Two folding arms of a quadcopter are hinged between a pair of plates on top of the nose. You have the upper plate.

Take the midpoint between the hinges as datum, x across and y aft. The hinge posts stand at x ±61, y 0. Each ends in a 7.97 mm spigot, 2.8 mm long, above a 10 mm shoulder, and an M5 screw with a 10 mm washer pulls the plate down onto it. Four M3 bolts pass through at x ±13, y 0 and 26; the heads of the two at y 0 must be flush. Two stop posts take M3 screws at x ±37.9, y -13.1. The canopy begins at y 33.5.

At full lift each arm presses its post sideways against the plate with 255 N. The opened arms point outward and 40° forward. Outdoor use, 100 a year.

All the work is done in the plane of the plate, so flat sheet is enough: 7075-T6, 3 mm thick, laser-cut and anodised black.

The thickness follows from the spigots. At 2.8 mm they stop 0.2 mm below the upper face, so the washer clamps the plate and not the post. The 255 N on 7.97 x 2.8 mm makes 11 MPa of bearing pressure. The hinge holes are reamed to 8 mm, because slack there would show many times larger at the motors. The M3 holes are plain 3.4 mm clearance and don't locate anything.

Two bolt holes are countersunk to 6.8 mm at 90° for the flush heads. The outline is about 147 x 67 mm. It stops 2 mm short of the canopy, and two lobes reach forward over the roots of the opened arms. All corners are rounded.

CAD program (CadQuery, mm):

```python
"""Front top plate. The brief's datum lies at y = -141 here, and the plate's underside on z = 0."""

import cadquery as cq

M3_CLEAR = 3.4
M3_SINK = 6.8
SPACER_D = 6
SPACER_PITCH = 26
FRONT = (61, -141)  # pivot
SWEEP = -40  # angle from abeam
BULKHEAD_Y = -128
OVERRUN = 0.7  # both stops stand this angle beyond the lock's seats, so that the pin alone sets the arm
PLATE = 3
PIVOT_HOLE = 8
SOCKET_TOE = -6
POST_Y = 25
FRONT_TOP = [(38, -109.5, 30), (58, -124, 30), (71, -141, 20), (74, -178, 4), (43, -169, 30), (24, -159, 30)]


def both(points):
    """The points and their mirror images across x = 0."""
    return [(side * x, *rest) for x, *rest in points for side in (1, -1)]


def square(pitch, y=0):
    return both([(pitch / 2, y - pitch / 2), (pitch / 2, y + pitch / 2)])


def rounded(corners):
    """A plate through corners (x, y, radius)."""
    body = cq.Workplane("XY").polyline([c[:2] for c in corners]).close().extrude(PLATE)
    for x, y, radius in corners:
        corner = cq.selectors.NearestToPointSelector((x, y, PLATE / 2))
        body = body.edges("|Z").edges(corner).fillet(radius)
    return body


def symmetric(half):
    return rounded(half + [(-x, y, r) for x, y, r in reversed(half)])


def hand(side):
    """1 where the tube lies on the +y side of its pivot, in the arm's own frame."""
    return side * (1 if SWEEP > 0 else -1)


def heading(side):
    return 90 - side * (90 - SWEEP)


def on_plate(x, y, fold=0):
    """Where a point of each arm lies on the bracket plates."""
    points = []
    for side in (1, -1):
        turn = heading(side) - fold * hand(side)
        arm = cq.Location((side * FRONT[0], FRONT[1], 0), (0, 0, 1), turn)
        points.append((arm * cq.Location((x, y * hand(side), 0))).toTuple()[0][:2])
    return points


def posts():
    """The open stops, which the sockets' toes meet."""
    return on_plate(SOCKET_TOE - SPACER_D / 2, POST_Y, -OVERRUN)


BOLTS = square(SPACER_PITCH, BULKHEAD_Y)
FLUSH_BOLTS = BOLTS[:2]

plate = (
    symmetric(FRONT_TOP)
    .faces(">Z")
    .workplane(origin=(0, 0, PLATE))
    .pushPoints(on_plate(0, 0))
    .hole(PIVOT_HOLE)
    .pushPoints(posts() + BOLTS[2:])
    .hole(M3_CLEAR)
    .pushPoints(FLUSH_BOLTS)
    .cskHole(M3_CLEAR, M3_SINK, 90)
)

result = plate
```
